- Gives grip to a driven wheel of a small robot vacuum on tiles, laminate and sealed wood, and must not mark them.
- Wheel rim: ABS, 13 mm wide, 29 mm across near the middle and 28.8 at its edges. Round its middle runs a rib 0.8 mm high and 2.4 mm wide, with sloped flanks.
- The wheel's centre is 18 mm above the floor.
- Load: about 2.4 N on each wheel. The tyre often slips and scrubs sideways, when the robot meets a wall and its wheels swing round.
- It must not creep off the rim, and is fitted without glue.
- Two in each robot, 200,000 a year.

Sideways scrubbing is what would walk a plain band off its rim. A groove in the bore therefore fits over the rim's rib and locks the tyre endways. The bore is moulded 2.5% smaller than the rim, 28.3 mm, so the tyre grips by its own stretch and needs no glue.

The outside is to be 36 mm across on the rim, to set the axle's height, which leaves about 3.5 mm of soft material there. It is moulded smaller, 35.4 mm across, because it swells by about 0.6 mm when the tyre is stretched over the rim. Moulded at 36 mm, it would come to about 36.6 mm there and hold the axle 0.3 mm too high. The tread has 48 shallow V-grooves, 0.5 mm deep, straight across the width. Both outer edges are bevelled by 0.6 mm.

TPE can be injection moulded like the hard parts and needs no curing. It is also elastic enough to be stripped off the core that forms the groove. The tread's grooves run parallel to the axis, so they draw freely.

CAD program (CadQuery, mm):

```python
"""Tyre."""

from math import radians, tan
import cadquery as cq

DRAFT = 1
TYRE_STRETCH, TYRE_KEY_H, TYRE_KEY_W = 0.025, 0.8, 2.4  # a rib round the rim lies in a groove of the tyre
WHEEL_D = 36
TYRE_D = 35.4  # as moulded; stretched over the rim, it swells to WHEEL_D
WHEEL_W = 13
TYRE_T = 3.5
TREAD_RIBS = 48


def rim_line(r):
    """The wheel's rim, or the tyre's bore, across its width: drafted both ways from the rib in its middle."""
    side = [(r - WHEEL_W / 2 * tan(radians(DRAFT)), 0), (r, (WHEEL_W - TYRE_KEY_W) / 2 - 0.4), (r + TYRE_KEY_H, (WHEEL_W - TYRE_KEY_W) / 2)]
    return [*side, *[(x, WHEEL_W - z) for x, z in reversed(side)]]


r, bore = TYRE_D / 2, (WHEEL_D / 2 - TYRE_T) * (1 - TYRE_STRETCH)
tyre = (
    cq.Workplane("XZ")
    .polyline([(r - 0.6, 0), (r, 0.6), (r, WHEEL_W - 0.6), (r - 0.6, WHEEL_W), *reversed(rim_line(bore))])
    .close()
    .revolve(360, (0, 0, 0), (0, 1, 0))
)
grooves = (
    cq.Workplane("XY")
    .polarArray(r, 180 / TREAD_RIBS, 360, TREAD_RIBS)
    .polygon(4, 2 * 0.5)
    .extrude(WHEEL_W)
)

result = tyre.cut(grooves)
```
